Two lead batteries stand side by side in a combat robot under a metal lid, which a hard blow can push down. Together they measure 181 × 154 mm on top, and the lid is 25.7 mm above. From the middle of that top, the four live terminals are at ±78.5 and ±65 mm, sunk 9 mm, and their cable lugs run outward lengthwise to ±109.5 mm. Two steel straps, 30 mm wide, cross lengthwise at ±28 mm, with legs going down from ±90.8 mm; their undersides lie 2.5 mm above the batteries. One piece a year must keep the lid off the terminals and stop the straps from chafing or rattling, also when the robot is thrown or upside down.

Rubber does both jobs: it insulates, and it fills the gap under the straps. A 3 mm sheet in the 2.5 mm gap is squeezed, so the batteries can't rattle.

The sheet is 220 × 160 mm, a little more than the batteries, with 8 mm corners. A notch in each end, 86 mm wide and 20.5 mm deep, lets the straps' legs pass. Its sides touch the legs' outer edges at ±43 mm, so the cover can't creep sideways.

What remains beside the notches is four flaps, each 37 mm wide. They reach ±110 mm and so cover the terminals and the full length of the lugs. They are soft enough to fold up when a terminal has to be reached.

For one piece there is no point in a die; it is cut flat from sheet.

CAD program (build123d, mm):

```python
"""Battery cover. Pads the straps, and its four flaps keep the metal lid off the terminals."""

from build123d import *

PAD_T = 3  # rubber sheet
BELLY_X = 110
BATTERY = (181, 77, 167)
TRAY_W = 156
HOOP_W = 30
HOOP_Y = 28

with BuildPart() as cover:
    with BuildSketch():
        RectangleRounded(2 * BELLY_X, TRAY_W + 4, 8)
        with Locations((-BELLY_X, 0), (BELLY_X, 0)):
            RectangleRounded(2 * BELLY_X - BATTERY[0] + 2, 2 * HOOP_Y + HOOP_W, 0.5, mode=Mode.SUBTRACT)  # snug round the straps' legs
    extrude(amount=PAD_T)

result = cover.part
```
